Design the rotating nut of a hollow ball screw that lifts shelving by 75 mm: 10,000 a year, lathe swing 300 mm.

Heights count down from its top face, under the disc.
- Balls: 114 bearing, 12.7 mm acetal, on a 266 mm circle, right-hand lead 25, at 11 to 61 mm with the lift down, 86 to 136 mm with it up. Fixed inner ring: 264 mm across.
- Disc: 298 mm register, twelve M5 on a 288 mm circle, one 6 mm dowel.
- Ring gear: 293 mm bore, pushed on from below to a shoulder at 52 mm, held by three radial M5.
- Four 12 × 6 mm magnets outside, 130 mm down, 6° apart.
- Two stop dogs in the groove, two M5 screws each.

Nothing may hang lower than 150 mm. It alone carries 4.4 kN and 440 N m of tilt, 1,310 N m in an emergency stop.

The balls must find groove from 11 to 136 mm below the top, plus half a ball at each end. That ends 142 mm down; the lower stop dog reaches 146 mm, which makes the ring 147 mm high, with the groove running right through.

About 114 balls share 4.4 kN, or 39 N each. The 440 N m of tilt adds 4 × 440 / (114 × 0.266) = 58 N to the worst one, and nearer 80 N as the balls opposite go slack: some 120 N along the axis, or 160 N square to its flank. That is a peak pressure of about 95 MPa, and acetal starts to yield under such a contact at about 105 MPa. Acetal on hard-anodised aluminium bears that, with little to spare, so the ring is turned from 6061-T6 tube rather than hardened steel.

The outside is 298 mm, just inside the lathe's swing. The groove is 5.4 mm deep and leaves 9.5 mm of wall at the top and 7 mm behind the gear's seat. It is a gothic arch with eased lips, so a tilting load can pass to the opposite flank. The contact stays under the lips up to about 760 N m; the 1,310 N m of an emergency stop push it onto them. That stop also puts at least 39 + 4 × 1,310 / (114 × 0.266) = 212 N along the axis on the worst ball, or 280 N square to its flank. That is some 115 MPa even without the lips' edges, past the 105 MPa at which acetal starts to yield. So the balls aren't shown to bear it: the emergency stop must be tested with the heaviest load, and the balls and lips then checked for flats and dents.

Between turns there is a plain land about 12 mm wide. The gear's screws and the magnets go there, because a hole in the groove would catch the balls. The stop dogs do sit in the groove, beyond the balls' travel, on countersunk screws from outside.

CAD program (build123d, mm):

```python
"""Outer ring, standing on z = 0: the top face, from which the brief's heights count down, is at z = 147.
TRACK_Z, OUTER_Z, GEAR_Z and MAGNET_Z count up from the floor, with the lift down."""

import math
from functools import cache
from build123d import *

BALL_D = 12.7
TRACK_R = 133
RING_GAP = 2
LEAD = 25
TURNS = 3
CIRCUITS = 2
TRACK_Z = 214
GROOVE_R = 6.75
GROOVE_ANGLE = 35
GROOVE_PLAY = 0.05
GROOVE_ROOT = 1
GROOVE_LIP = (0.3, 30)
SCREW_TURN = -90  # the return, where no ball bears, lies to the side; the rings' own angles count from it
RETURN_X = 124.5
STOP_ANGLE = 22
STOP_D = 10
CUSHION_L = 30
DOG_D = 12
DOG_L = 26
DOG_PITCH = 13
OVERRUN = 10
OUTER_Z, OUTER_H, OUTER_R, OUTER_BORE_R, GEAR_SEAT_R = 128, 147, 149, TRACK_R + RING_GAP / 2, 146.5
DISC_BOLT_R, DISC_BOLTS, DISC_DOWEL_ANGLE = 144, 12, 195
LEAD_IN = 0.6
DOWEL_FIT_D = 5.98
SPIGOT_PLAY = 0.06
GEAR_Z = 160
GEAR_H = 63
GEAR_SCREW_ANGLES = (-35, 85, 205)
GEAR_HOLE = (5.5, 11.4)
MAGNET, MAGNET_Z, MAGNET_ANGLES = (12, 6), 145, (171, 177, 183, 189)  # the row faces a fixed limit switch with the disc down, and a second one, 75 higher, at full lift
PITCH = {3: 0.5, 4: 0.7, 5: 0.8, 6: 1, 8: 1.25, 16: 2}
BASE = (Align.CENTER, Align.CENTER, Align.MIN)
ALONG_X = Rot(0, 90, 0)


def sin(angle):
    return math.sin(math.radians(angle))


def cos(angle):
    return math.cos(math.radians(angle))


def tan(angle):
    return math.tan(math.radians(angle))


def polar(r, angle):
    return r * cos(angle), r * sin(angle)


def radial(angle, r, z):
    """A place whose z points outward from the lift axis."""
    return Rot(0, 0, angle) * Pos(r, 0, z) * ALONG_X


def turned(*outline, arc=360):
    """A body of revolution about z from its (r, z) outline; a sector lies evenly about +x."""
    with BuildPart() as body:
        with BuildSketch(Plane.XZ.rotated((0, 0, -arc / 2 if arc < 360 else 0))):
            with BuildLine():
                Polyline(*outline, close=True)
            make_face()
        revolve(axis=Axis.Z, revolution_arc=arc)
    return body.part


@cache
def blind(d, depth, point=140):
    """A drilled hole from z = 0 down, with the drill's point."""
    return turned((0, 0), (d / 2, 0), (d / 2, -depth), (0, -depth - d / 2 / tan(point / 2)))


@cache
def tapped(d, depth):
    """A blind tapped hole from z = 0 down; the drill goes two pitches deeper than the thread."""
    core, end = (d - PITCH[d]) / 2, depth + 2 * PITCH[d]
    return turned((0, 0), (d / 2, 0), (d / 2, -depth), (core, -depth), (core, -end), (0, -end - core / tan(70)))


DISC_BOLT_PLACES = [polar(DISC_BOLT_R, 360 / DISC_BOLTS * k) for k in range(DISC_BOLTS)]


def track_z(angle):
    """Height of the ball track with the disc down; the angle counts on through the turns."""
    return TRACK_Z + LEAD * angle / 360


GEAR_SCREWS = [(angle, track_z(angle) - LEAD / 2) for angle in GEAR_SCREW_ANGLES]  # on the land between two grooves
DOWEL_DEPTH = 9
FLANK_CENTRE = polar(GROOVE_R - BALL_D / 2 - GROOVE_PLAY, GROOVE_ANGLE)  # of each flank's arc: behind the balls' circle, and across the groove
GROOVE_DEPTH, LIP_DEPTH = math.sqrt(GROOVE_R ** 2 - (GROOVE_ROOT / 2 + FLANK_CENTRE[1]) ** 2) - FLANK_CENTRE[0], RING_GAP / 2 + GROOVE_LIP[0]


def groove_flank(depth):
    """Half the width of a groove, so far from the balls' circle."""
    return math.sqrt(GROOVE_R ** 2 - (max(depth, LIP_DEPTH) + FLANK_CENTRE[0]) ** 2) - FLANK_CENTRE[1] + max(LIP_DEPTH - depth, 0) * tan(GROOVE_LIP[1])


def ball_groove(side, bottom, height):
    """Turns of the track that pass through the inner (-1) or outer (1) ring from z = bottom, in the ring's own heights."""
    upper = [(TRACK_R + side * depth, groove_flank(depth)) for depth in (0, LIP_DEPTH, GROOVE_DEPTH / 2, GROOVE_DEPTH)]
    lower = [(r, -z) for r, z in upper]
    with BuildPart() as turn:
        with BuildSketch(Plane.XZ):
            with BuildLine():
                Polyline(upper[1], upper[0], lower[0], lower[1])
                ThreePointArc(*lower[1:])
                Line(lower[3], upper[3])
                ThreePointArc(*upper[:0:-1])
            make_face()
        sweep(path=Edge.make_helix(LEAD, LEAD, TRACK_R), is_frenet=True)
    starts = [TRACK_Z - bottom + LEAD * k for k in range(-8, 8)]
    return [Pos(0, 0, z) * turn.part for z in starts if -LEAD - groove_flank(0) < z < height + groove_flank(0)]


RETURN_ARC, RETURN_Y = math.degrees(math.acos(RETURN_X / TRACK_R)), math.sqrt(TRACK_R ** 2 - RETURN_X ** 2)
LEAD_ANGLE = math.degrees(math.atan(LEAD * RETURN_ARC / 360 / RETURN_Y))


def in_groove(r, angle):
    """A place in the ball track whose y runs along it."""
    return Rot(0, 0, angle) * Pos(r, 0, track_z(angle)) * Rot(LEAD_ANGLE, 0, 0)


def past_stop(length):
    """The angle of what lies so far beyond a stop pin in the inner ring, which a dog meets through a cushion."""
    return STOP_ANGLE + math.degrees((STOP_D / 2 + length) / TRACK_R)


OUTER_ROOT_R = TRACK_R + GROOVE_DEPTH
DOG_R = OUTER_ROOT_R - DOG_D / 2
DOG_ANGLE = past_stop(CUSHION_L + DOG_L / 2) + OVERRUN
DOGS = [in_groove(DOG_R, angle) * Rot(-90, 0, 0) for angle in (-360 * TURNS - DOG_ANGLE, 360 * CIRCUITS + DOG_ANGLE)]
DOG_SCREWS = [dog * Pos(wall - DOG_R - 0.2, 0, side * DOG_PITCH / 2) * ALONG_X for dog, wall in zip(DOGS, (GEAR_SEAT_R, OUTER_R)) for side in (1, -1)]
GEAR_SHOULDER = GEAR_Z + GEAR_H - OUTER_Z
GEAR_SPIGOT_R, DISC_SPIGOT_R = GEAR_SEAT_R - SPIGOT_PLAY, OUTER_R - SPIGOT_PLAY
OUTER_OUTLINE = [(OUTER_BORE_R + 1, 0), (GEAR_SPIGOT_R - 1, 0), (GEAR_SPIGOT_R, 1), (GEAR_SPIGOT_R, GEAR_SHOULDER), (DISC_SPIGOT_R, GEAR_SHOULDER),
                 (DISC_SPIGOT_R, OUTER_H - LEAD_IN), (DISC_SPIGOT_R - LEAD_IN, OUTER_H), (OUTER_BORE_R, OUTER_H), (OUTER_BORE_R, 1)]
DISC_THREAD, OUTER_DOWEL, MAGNET_SEAT_R = 16, polar(DISC_BOLT_R, DISC_DOWEL_ANGLE - SCREW_TURN), GEAR_SEAT_R - MAGNET[1] - 0.5

with BuildPart() as ring:
    add(turned(*OUTER_OUTLINE))
    for turn in ball_groove(1, OUTER_Z, OUTER_H):
        add(turn, mode=Mode.SUBTRACT)
    with Locations(*[(x, y, OUTER_H) for x, y in DISC_BOLT_PLACES]):
        add(tapped(5, DISC_THREAD), mode=Mode.SUBTRACT)
    with Locations((*OUTER_DOWEL, OUTER_H)):
        add(blind(DOWEL_FIT_D, DOWEL_DEPTH), mode=Mode.SUBTRACT)
    with Locations(*[radial(angle, TRACK_R, z - OUTER_Z) for angle, z in GEAR_SCREWS]):
        Cylinder(2.5, 20, align=BASE, mode=Mode.SUBTRACT)
    with Locations(*[Pos(0, 0, -OUTER_Z) * place * Pos(0, 0, 0.1) for place in DOG_SCREWS]):
        CounterSinkHole(GEAR_HOLE[0] / 2, GEAR_HOLE[1] / 2, 14, 90)
    with Locations(*[radial(angle - SCREW_TURN, GEAR_SEAT_R, MAGNET_Z - OUTER_Z) for angle in MAGNET_ANGLES]):
        add(blind(MAGNET[0] + 0.1, GEAR_SEAT_R - MAGNET_SEAT_R, 118), mode=Mode.SUBTRACT)

result = ring.part
```
